- Small cover where a serving tray meets a robot's column; it hides the joint and a circuit board. Datum: tray's rim z = 0, y rearward, mm.
- Behind y = -83 it sits on the tray's ledge at z = 0, whose curve is 280 wide and rearmost at y = -64. Ahead of that the tray is cut back, and the pan's edge lies at z = -6.5.
- The column's face is at y = -108.
- A metal foot stands just ahead of it: x ±48, rear face at y = -109, top at z = 8. Its upper screw heads (x = ±31, up to z = 5.8) stand out to y = -106.3, and the board's lead, 3 thick, comes in at the middle at z = 4.
- A plate sensor, 36 wide and 7 high, looks out to the rear at the middle, standing on z = 0.
- Board, plugs and leads reach z = 12.3.
- 2.9 mm tapping screws come up through the tray's floor (z = -4) at (±82, -83).
- Plates knock against it; it is wiped daily.
- Needed: 6,000 a year.

This is a lid, so I keep it to one ABS shell with 2.5 mm walls, injection moulded and drawn upward. The leads reach 12.3 mm, so the inside is 12.5 mm high and the top lies at z = 15.

The sides lean in, from a half width of 140 mm at the ledge to 121 mm at the top. That frees the moulding from its tool and leaves no steep corner for food to collect in at the ends. The rear wall leans in only 2 mm over its lowest 8 mm, about 14°, so the corner there is steep and needs care in the daily wipe.

The lower edge is stepped. At the rear it rests on the ledge. Ahead of y = -83 it runs down to z = -6.5 and covers the tray's cut edge, so spills run off outside, except at the foot. There the notch leaves 98 mm without this edge, and what runs down between cover and column gets into the pan. A strip of soft closed-cell foam, 6 mm thick and 110 mm long, must be stuck on the front above the notch to close the gap to the column, which is 2 to 5 mm wide. The notch widens to nearly 100 mm at its foot, so the strip reaches 5 mm past it at each end, and what it turns aside runs off outside. The model still lacks this strip.

Two notches open the shell: 98 mm wide at the foot, 1 mm more than the foot at each side, for its screw heads and the lead, and 36.8 mm for the sensor. The sensor's notch is 7.4 mm high, which leaves 0.4 mm at each side and above. A play of 0.1 mm would be less than the moulding and the sensor's place will scatter, and the cover could jam or stand off its ledge. Their flanks lean 3°, so that the mould's halves close on a slope and do not scrape.

Two inner posts reach the tray's floor and take the screws from below, so no head shows.

The model, in CadQuery:

```python
"""Tray root."""

import math
import cadquery as cq

SHUT_OFF = 3
TRAY_FRONT = -107.5
TRAY_WALL = 2.5
TRAY_RECESS = -4
TRAY_TOP = -6.5
ROOT_ROWS = ((-8, 143, 0, -63.3), (0, 140, 0.3, -64), (8, 133, 0.7, -66), (12.5, 127, 1.3, -68), (15, 121, 2, -71))  # height, half width, front inset, rear
ROOT_MIDDLE, ROOT_STEP = -82, -83
FOOT_HALF = 48
FOOT_HIGH = 8
ROOT_SCREWS = ((-82, -83), (82, -83))
PLATE_EYE, EYE_PLAY = (36, 7), 0.4  # play at each side and above, for the scatter of moulding and sensor
PILOT, PILOT_DRAFT = {2.9: 2.3, 3: 2.4, 4.2: 3.3}, -0.6  # cored holes for thread-forming screws


def tan(degrees):
    return math.tan(math.radians(degrees))


def boss(spots, z, d, length, draft):
    """A post up from z at each spot, d across at its foot; it widens by the draft."""
    post = cq.Solid.makeCone(d / 2, d / 2 + length * tan(draft), length)
    return cq.Workplane("XY", origin=(0, 0, z)).pushPoints(spots).eachpoint(lambda at: post.moved(at), True)


def across(points, half=300):
    """A side outline (y, z), drawn out along x."""
    return cq.Workplane("YZ").polyline(points).close().extrude(half, both=True)


def blend(rows, z):
    """The row at height z, on curves that pass through the given rows and never overshoot them."""
    rates = [[(v - u) / (b[0] - a[0]) for u, v in zip(a[1:], b[1:])] for a, b in zip(rows, rows[1:])]
    slopes = [rates[0], *([2 * p * q / (p + q) if p * q > 0 else 0 for p, q in zip(a, b)] for a, b in zip(rates, rates[1:])), rates[-1]]
    if not rows[0][0] < z < rows[-1][0]:
        k = 0 if z <= rows[0][0] else -1
        return [v + s * (z - rows[k][0]) for v, s in zip(rows[k][1:], slopes[k])]
    k = max(i for i, row in enumerate(rows) if row[0] < z)
    h = rows[k + 1][0] - rows[k][0]
    t = (z - rows[k][0]) / h
    return [(1 + 2 * t) * (1 - t) ** 2 * a + t * (1 - t) ** 2 * h * p + t * t * (3 - 2 * t) * b + t * t * (t - 1) * h * q
            for a, b, p, q in zip(rows[k][1:], rows[k + 1][1:], slopes[k], slopes[k + 1])]


def spot(shape, turn):
    """A point on half a section. shape: half width, y of the widest line, y of the crown, fullness."""
    half, middle, crown, n = shape
    c, s = math.cos(turn), abs(math.sin(turn))
    r = (abs(c) ** n + s ** n) ** (-1 / n)
    return cq.Vector(half * r * c, middle + (crown - middle) * r * s, 0)


def curve(shape_at, z, wall, count=16):
    """Half a section at height z, one wall's thickness under the surface."""
    shape, points, ways = shape_at(z), [], []
    below, above = shape_at(z - 0.2), shape_at(z + 0.2)
    for k in range(count + 1):
        turn = k * math.pi / count
        early, late = max(turn - 1e-4, 0), min(turn + 1e-4, math.pi)
        way = (spot(shape, late) - spot(shape, early)) * (math.pi / count / (late - early))
        if 0 < k < count:
            out = cq.Vector(way.y, -way.x, 0).normalized() * math.copysign(1, shape[2] - shape[1])
        else:
            out = cq.Vector(math.cos(turn), 0, 0)
        slope = out.dot(spot(above, turn) - spot(below, turn)) / 0.4
        points.append(spot(shape, turn) - out * (wall * math.hypot(1, slope)) + cq.Vector(0, 0, z))
        ways.append(way * (1 - wall / abs(shape[2] - shape[1])))
    return cq.Edge.makeSpline(points, tangents=[ways[0], ways[-1]], parameters=list(range(count + 1)), scale=False)


def outline(halves, z, wall=0.0):
    """A closed section of two halves."""
    return cq.Wire.assembleEdges([curve(shape_at, z, wall) for shape_at in halves])


def form(halves, levels, wall=0.0):
    """A smooth solid through the sections at these heights; with a wall, the room inside it."""
    return cq.Workplane(obj=cq.Solid.makeLoft([outline(halves, z, wall) for z in levels]))


def steps(z0, z1, count):
    return tuple(z0 + (z1 - z0) * k / count for k in range(count + 1))


def paced(shape_at, z0, z1, count):
    """Heights that lie evenly along a strongly curved side."""
    heights, run = steps(z0, z1, 400), [0]
    for a, b in zip(heights, heights[1:]):
        run.append(run[-1] + math.hypot(b - a, shape_at(b)[0] - shape_at(a)[0]))
    return tuple(min(zip(heights, run), key=lambda p: abs(p[1] - goal))[0] for goal in steps(0, run[-1], count))


ROOT = (lambda z: (blend(ROOT_ROWS, z)[0], ROOT_MIDDLE, TRAY_FRONT + 0.2 + blend(ROOT_ROWS, z)[1], 2.1),
        lambda z: (blend(ROOT_ROWS, z)[0], ROOT_MIDDLE, blend(ROOT_ROWS, z)[2], 2.5))


def root_form(wall=0.0):
    return form(ROOT, paced(ROOT[0], ROOT_ROWS[0][0], ROOT_ROWS[-1][0] - wall, 5), wall)


def under_root():
    return across([(-200, -50), (-200, TRAY_TOP), (ROOT_STEP + TRAY_TOP * tan(SHUT_OFF), TRAY_TOP), (ROOT_STEP, 0), (100, 0), (100, -50)])


def root_notch(width, top, y):
    """A drafted pocket from below, width across at its top."""
    spread = 2 * (top + 9) * tan(SHUT_OFF)
    return (
        cq.Workplane("XY", origin=(0, y, -9))
        .rect(width + spread, 24 + spread)
        .workplane(offset=top + 9)
        .rect(width, 24)
        .loft(ruled=True)
    )


high = ROOT_ROWS[-1][0] - TRAY_WALL - TRAY_RECESS

root = (
    root_form()
    .cut(root_form(TRAY_WALL))
    .cut(under_root())
    # For the bracket's foot and for the plate detector.
    .cut(root_notch(2 * FOOT_HALF + 2, FOOT_HIGH + 1.5, -109))
    .cut(root_notch(PLATE_EYE[0] + 2 * EYE_PLAY, PLATE_EYE[1] + EYE_PLAY, -64))
    .union(boss(ROOT_SCREWS, TRAY_RECESS, 6, high + 1, 0.7))
    .cut(boss(ROOT_SCREWS, TRAY_RECESS, PILOT[2.9], high, PILOT_DRAFT))
)

result = root
```
